This is the last bone of three fingers on a servo-driven hand. The finger's closing line and its elastic return cord both end in it. Datum: the joint's pin; x toward the fingertip, y along the pin, z toward the palm side.

- The previous bone's tongue is 5.4 mm wide and meets the straight fingertip 5.5 mm from the pin. Bend 0 to 90°. Beside the tongue, that bone's shoulders are cut back to 6.7 mm from the pin.
- The pin is a slotted M2 x 12 screw with a plain shank and 2.5 mm of thread.
- The line, 0.5 mm thick, arrives 2.3 mm to the palm side of the pin, and is tied round a 3 mm bead. It pulls up to 105 N when the servo stalls.
- The cord, 2 mm thick when slack, enters 3 mm behind the pin and ends in a knot.
- Both ends must be reachable for retying.
- The end lies 20 to 25 mm from the pin. 60 a year, storage to 50 °C.

Both ends have to be tied and retied by hand, so they share one open pocket, 4.6 mm across, on the palm side. It lies 12 mm from the pin. That leaves a 4.2 mm wall between pocket and fork. The line passes this wall in a 2 mm channel that the 3 mm bead can't enter. At 105 N, shear on two faces about 3 mm high is some 4 MPa. The cord has a 2.2 mm bore lower in the same wall, and a 2.6 mm hole opens the pocket through the back.

The fork is 14 mm wide with a 6 mm slot. Its shank hole ends in the far cheek, where a 1.7 mm pilot takes the thread. From there the bone narrows to 9.5 mm and ends in a dome 22 mm from the pin.

It is printed in PETG on its flat back, then drilled for the pin.

The part in CadQuery (millimetres):

```python
"""Finger tip."""

import math
import cadquery as cq

LEAD_IN = 0.5
PIN_D, PILOT = 2, 1.7
WIDE, BULB, BACK, TONGUE, CROTCH, ARM, DUCT = 14, 6.2, 5.2, 5.4, 5.5, 2.3, 3
SIDE_PLAY = 0.3
PIN_SNUG, PIN_IN = 0.1, 0.6  # a pin is snug in the cheeks; its shank stops PIN_IN deep in the far cheek
CHANNEL, ROOF, LIP = 2, 0.3, 1.8  # the line's square channel: its roof lies just over the line and ends in a round lip
CORD_WAY = 2.2
KNOT_D, KNOT_X, KNOT_FLOOR, KNOT_HOLE = 4.6, 6.5, 1, 2.6  # the knots' pocket in a tip, beyond its fork, and its hole through the back
BEAD_Z = 5.4
CROWN = 0.8  # so much of a bone's rounded back is cut flat, to print on
LONG, WAIST = 22, 9.5


def polar(r, angle):
    return r * math.cos(math.radians(angle)), r * math.sin(math.radians(angle))


def section(x, wide, top, belly, full):
    """A bone's outline at x; full is 2 for an ellipse, and more for a squarer one."""
    points = []
    for k in range(16):
        u, v = polar(1, 360 * k / 16 - 90)
        size = (abs(u) ** full + abs(v) ** full) ** (1 / full)
        points.append(cq.Vector(x, u / size * wide / 2, (top + belly) / 2 + v / size * (belly - top) / 2))
    return cq.Wire.assembleEdges([cq.Edge.makeSpline(points, periodic=True, parameters=list(range(17)))])


def sections(rows, start, end, full=2.2):
    """Outlines through rows (x, width, back, belly) that flow into each other; start and end are the depths of domes."""
    def dome(row, depth):
        x, wide, top, belly = row
        mid, half = (top + belly) / 2, (belly - top) / 2
        return [(x + depth * v, wide * u, mid - half * u, mid + half * u) for u, v in (polar(1, a) for a in (20, 38, 54, 68, 79))]

    between = []
    for a, b in zip(rows, rows[1:]):
        steps = max(round((b[0] - a[0]) / 3.5), 1)
        for t in (k / steps for k in range(steps)):
            ease = t * t * (3 - 2 * t)
            between.append((a[0] + (b[0] - a[0]) * t, *(u + (v - u) * ease for u, v in zip(a[1:], b[1:]))))
    return [section(*row, full) for row in dome(rows[0], -start)[::-1] + between + [rows[-1]] + dome(rows[-1], end)]


top = -BACK - CROWN
rows = [(0, WIDE, -BULB, BULB), (LONG - 0.7 * WAIST, WAIST, top + 0.3, WAIST - BACK - 0.8)]
part = cq.Workplane(obj=cq.Solid.makeLoft(sections(rows, start=BULB, end=0.7 * WAIST)))
part = part.cut(cq.Workplane("XY", origin=(0, 0, -BACK)).rect(4 * LONG, 4 * WIDE).extrude(-2 * BULB))

# The slot between the cheeks
half, flare = TONGUE / 2 + SIDE_PLAY, 0.8 * BULB
side = [(CROTCH, half), (-flare, half), (-flare - 4, half + 4 * LEAD_IN)]  # its mouth flares, as a lead-in
slot = cq.Workplane("XY").polyline(side + [(x, -y) for x, y in side[::-1]]).close().extrude(2 * BULB, both=True)
part = part.cut(slot)

# The pin's hole through the cheeks: plain as far as its seat, then a pilot for its thread
hole_d = PIN_D + PIN_SNUG
pin_seat = cq.Workplane("XZ", origin=(0, -(half + PIN_IN), 0))
part = part.cut(pin_seat.circle(hole_d / 2).extrude(-WIDE))
part = part.cut(pin_seat.circle(PILOT / 2).extrude(WIDE))
mouth = cq.Solid.makeCone(
    hole_d / 2 - 0.05, hole_d / 2 + 2 * LEAD_IN, 2 * LEAD_IN + 0.05,
    pnt=cq.Vector(0, WIDE / 2 - LEAD_IN, 0), dir=cq.Vector(0, 1, 0),
)
part = part.cut(cq.Workplane(obj=mouth))

# The knots' pocket
pocket = cq.Workplane("XY", origin=(CROTCH + KNOT_X, 0, KNOT_FLOOR - BACK))
part = part.cut(pocket.circle(KNOT_D / 2).extrude(3 * BULB))
part = part.cut(pocket.circle(KNOT_HOLE / 2).extrude(-BULB))

# The line's channel under a roof from a to b
ax, az = CROTCH, ARM + ROOF
bx, bz = CROTCH + KNOT_X - KNOT_D / 2 + LEAD_IN, BEAD_Z - BACK + CHANNEL / 2
high = max(az, bz) + 2 * LIP
channel = (
    cq.Workplane("XZ")
    .polyline([
        (ax - LEAD_IN, az - CHANNEL), (ax, az - CHANNEL), (bx, bz - CHANNEL), (bx + LEAD_IN, bz - CHANNEL),
        (bx + LEAD_IN, high), (ax - LEAD_IN, high),
    ])
    .close()
    .extrude(CHANNEL / 2, both=True)
)
roof = (
    cq.Workplane("XZ")
    .polyline([(ax, az), (bx, bz), (bx, high), (ax, high)])
    .close()
    .extrude(CHANNEL / 2, both=True)
    .edges("|Y")
    .edges(cq.selectors.NearestToPointSelector((ax, 0, az)))
    .fillet(LIP)
)
part = part.cut(channel.cut(roof))

# The elastic cord's channel, in the bone's back
cord_end = CROTCH + KNOT_X - KNOT_D / 3
cord = cq.Workplane("YZ", origin=(CROTCH - 0.5, 0, -DUCT)).circle(CORD_WAY / 2).extrude(cord_end - CROTCH + 2 * 0.5)
part = part.cut(cord)

result = part
```
